Inside the drone's canopy, the flight controller and the satellite receiver need something to stand on. It lies on the frame's upper plate, over a hatch.

Origin: the hatch's centre on top of that plate, y forward.
- The hatch is 107 mm across. Six notches, 19 mm wide, widen it to 65 mm radius at 0°, 60° and so on from the x axis; wires and fingers pass there. A slot for leads runs back from it along x = 0 to y = −70.
- The plate can take M3 threads anywhere else that is free, forward as far as y = 100. Near the shelf, two screw heads stand on it at x = ±22.5, y = 75.9, each 5.7 mm across and 1.65 mm high, and the canopy's bosses, 7.2 mm across, at x = ±60, y = ±26.
- Flight controller: 39 × 50 × 15 mm, 40 g, over the centre on foam pads 3 mm thick.
- Receiver: 44 mm across, 24 g, centred at y = 68.

The stack must stay below 25 mm. The shelf comes off whenever the hatch is used. We need 300 a year, and we don't cut carbon fibre.

The load is only 64 g; the difficulty is finding places to stand between the wires. Three screws do it. Two sit at 59 mm radius, at −30° and −150°, midway between notches and 5.5 mm outside the hatch's edge. The third is at y = 95, just past the receiver.

A 46 × 56 mm panel carries the flight controller, and a 40 mm disc the receiver. An 18 mm tongue joins them, and 9 mm arms reach the screws, so the notches stay open to wires.

The two screw heads beside the disc set its size. Their middles are 23.84 mm from its centre, which leaves 23.84 − 2.85 = 20.99 mm for its radius, so a disc of 42 mm would touch them. At 40 mm across it leaves 1 mm to each head; the receiver overhangs it by 2 mm and passes 0.35 mm above the heads.

It is routed from 2 mm phenolic laminate, which needs no mould and can be cut here. With pads and controller the stack is 2 + 3 + 15 = 20 mm. Inner corners are rounded to 3 mm, which a 3 mm cutter follows easily. Two 18 mm holes lighten it, and removing three screws opens the hatch.

The part in build123d (millimetres):

```python
"""Shelf. It bridges the upper plate's hatch, and carries the flight controller and the satellite receiver, a round puck."""

import math
from build123d import *

CLEAR = {2: 2.4, 2.5: 2.9, 3: 3.4}            # clearance holes
PLATE_T = 2
SHELF, SHELF_ARM_W, SHELF_TONGUE_W, SHELF_SCREW_R, SHELF_NOSE = (46, 56), 9, 18, 59, 95
PUCK_Y = 68
PUCK_D = 44


def swung(x, y, angle):
    a = math.radians(angle)
    return x * math.cos(a) - y * math.sin(a), x * math.sin(a) + y * math.cos(a)


SHELF_ARMS = (-30, -150)
SHELF_HOLES = [*[swung(SHELF_SCREW_R, 0, angle) for angle in SHELF_ARMS], (0, SHELF_NOSE)]

with BuildPart() as shelf:
    with BuildSketch() as plan:
        RectangleRounded(*SHELF, 4)
        for angle in SHELF_ARMS:
            with Locations(swung(SHELF_SCREW_R / 2, 0, angle)):
                SlotCenterToCenter(SHELF_SCREW_R, SHELF_ARM_W, rotation=angle)
        with Locations((0, PUCK_Y / 2)):
            Rectangle(SHELF_TONGUE_W, PUCK_Y)
        with Locations((0, (PUCK_Y + SHELF_NOSE) / 2)):
            SlotCenterToCenter(SHELF_NOSE - PUCK_Y, SHELF_ARM_W, rotation=90)
        with Locations((0, PUCK_Y)):
            Circle(PUCK_D / 2 - 2)             # clears the two screw heads beside it by 1 mm
        offset(amount=3)
        offset(amount=-3)
        with Locations((0, 0), (0, PUCK_Y)):
            Circle(9, mode=Mode.SUBTRACT)
        with Locations(*SHELF_HOLES):
            Circle(CLEAR[3] / 2, mode=Mode.SUBTRACT)
    extrude(amount=PLATE_T)

result = shelf.part
```
